Behind this cover, in an air shower's side wall, lie the controls and live electrics. Users see and touch it from inside the booth.

Datum: the wall's face and upright middle line; x toward the entry, heights from the floor, depths into the wall.
- It fills a recess 866 mm wide, from height 1640 to 1988, flush with the wall.
- Posts with M4 threads end at depth 1, at x ±416, heights 1693 and 1935. They may be 0.5 mm out.
- Foam 8 mm thick on the recess floor, depth 25, is to be squeezed to 5.5 mm round the cover's rim.
- A button plate, 76 x 136 mm, stays in the wall at x 224, height 1736. Its 60 mm stop disc, centred 26 mm below the plate's middle, and its keys, which reach 45 mm above the middle, must show fully; the plate's rim must not.
- Loudspeaker: x 150, height 1755, cone 57 mm across.
- Display: x 150, height 1890, behind a red pane of 64 x 50 mm that needs 8 mm of lap.
- It opens only with a tool, and one person handles it.
- Wiped with 70% alcohol. 300 a year.

I make the cover as a shallow tray in 1 mm stainless 304, which stands the alcohol. It measures 860 x 342 mm and leaves a 3 mm gap all round. At about 2.6 kg, one person holds it easily.

The posts end 1 mm deep, so a 1 mm sheet screwed to them lies flush. The rim is folded 19.5 mm back: 25 - 19.5 = 5.5 mm, the thickness wanted for the foam. Four M4 screws in 5 mm holes allow for posts 0.5 mm out, and keep the electrics behind a tool.

Everything electrical stays in the wall, so the cover has openings only:

- A window of 66 x 114 mm shows the stop disc with 1 mm to spare below and 3 mm at each side. It hides 5 mm of the button plate at each side and 11 mm above and below.
- An opening of 48 x 34 mm leaves the red pane its 8 mm of lap.
- 37 holes of 5 mm let sound out, all in front of the cone.

The laser cuts all this without tooling, which suits 300 a year.

The model, in FreeCAD:

```python
"""Control cover. Its face lies on z = 0, with z into the wall; x is the brief's, and y runs up from the cover's middle, at height 1814."""

import math
import FreeCAD as App
import Part
from FreeCAD import Vector

SKIN = 1
SEAM = 0.2  # gap at a welded edge
LOOSE = {3: 5, 4: 5, 6: 8}  # screw holes by thread size, wide enough to take up the scatter of welded and folded work
CORNER_R = 3  # of cut plates and windows
REBATE = 25
SEAL_SET = 5.5
PANEL_W, PANEL_DEPTH = 860, REBATE - SEAL_SET
COVER_Z = (1643, 1985)
PANEL_SCREW_Y = 416
COVER_SCREWS = (1693, 1935)
FASCIA_AT = (224, 1736)
FASCIA_WINDOW = (66, 114)
BOARD_AT = (150, 1890)
SPEAKER_AT = (BOARD_AT[0], 1755)
SOUND_HOLE, SOUND_PITCH, SOUND_RINGS = 5, 8, 3
PORTHOLE_L = 48
PORTHOLE_W = 34
Z = Vector(0, 0, 1)
BOTH = (-1, 1)


def ring_of(d, count, start=0):
    """Points on a pitch circle."""
    return [(d / 2 * math.cos(a), d / 2 * math.sin(a)) for a in (math.radians(start + k * 360 / count) for k in range(count))]


def holes(piece, d, points, reach=5):
    """The piece with holes, reach to each side of the points."""
    return piece.cut([Part.makeCylinder(d / 2, 2 * reach, Vector(x, y, -reach)) for x, y in points])


def folded(span, depth, t, r):
    """Channel section of a sheet t thick, open upwards, with inside radius r."""
    h = span / 2
    c = h - t - r  # the bends' centres are at x = -c and c
    zc = t + r

    def bend(s, radius, start, end):
        k = radius * math.sqrt(0.5)
        return Part.Arc(start, Vector(s * (c + k), 0, zc - k), end).toShape()

    def line(a, b):
        return Part.LineSegment(a, b).toShape()

    outer = [Vector(-h, 0, depth), Vector(-h, 0, zc), Vector(-c, 0, 0),
             Vector(c, 0, 0), Vector(h, 0, zc), Vector(h, 0, depth)]
    inner = [Vector(-h + t, 0, depth), Vector(-h + t, 0, zc), Vector(-c, 0, t),
             Vector(c, 0, t), Vector(h - t, 0, zc), Vector(h - t, 0, depth)]
    edges = []
    for p, radius in ((outer, t + r), (inner, r)):
        side = [
            line(p[0], p[1]),
            bend(-1, radius, p[1], p[2]),
            line(p[2], p[3]),
            bend(1, radius, p[3], p[4]),
            line(p[4], p[5]),
        ]
        edges.append(side)
    loop = edges[0] + [line(outer[5], inner[5])] + edges[1][::-1] + [line(inner[0], outer[0])]
    return Part.Face(Part.Wire(loop))


def pan(length, width, depth, t, r):
    """A sheet on z = 0 with four flanges folded up and welded at the corners."""
    pieces = []
    for turn, span, run in ((0, length, width), (90, width, length)):
        half = run / 2 - t - r
        section = folded(span, depth, t, r).translated(Vector(0, -half, 0))
        parts = [section.extrude(Vector(0, 2 * half, 0))]
        half = run / 2 - t - SEAM  # the flanges meet at their inner edges
        for s in BOTH:
            corner = Vector(s * (span - t) / 2 - t / 2, -half, t + r)
            parts.append(Part.makeBox(t, 2 * half, depth - t - r, corner))
        pieces += [p.rotated(Vector(0, 0, 0), Z, turn) for p in parts]
    return pieces[0].multiFuse(pieces[1:]).removeSplitter()


def middle(span):
    return sum(span) / 2


def wall_panel(span, screws):
    panel = pan(PANEL_W, span[1] - span[0], PANEL_DEPTH, SKIN, SKIN)
    return holes(panel, LOOSE[4], [(s * PANEL_SCREW_Y, z - middle(span)) for z in screws for s in BOTH])


def make_upper_cover():
    return wall_panel(COVER_Z, COVER_SCREWS)


def window(place, length, width):
    """Cutter for a window with rounded corners."""
    x, y = place[0], place[1] - middle(COVER_Z)
    block = Part.makeBox(length, width, SKIN, Vector(x - length / 2, y - width / 2, 0))
    return block.makeFillet(CORNER_R, [e for e in block.Edges if e.BoundBox.ZLength > SKIN / 2])


cover = make_upper_cover()
cover = cover.cut([window(BOARD_AT, PORTHOLE_L, PORTHOLE_W), window(FASCIA_AT, *FASCIA_WINDOW)])
sound = [(0, 0)] + [p for k in range(1, SOUND_RINGS + 1) for p in ring_of(2 * k * SOUND_PITCH, 6 * k)]
cover = holes(cover, SOUND_HOLE, [(SPEAKER_AT[0] + x, SPEAKER_AT[1] - middle(COVER_Z) + y) for x, y in sound])

result = cover
Part.show(result)
```
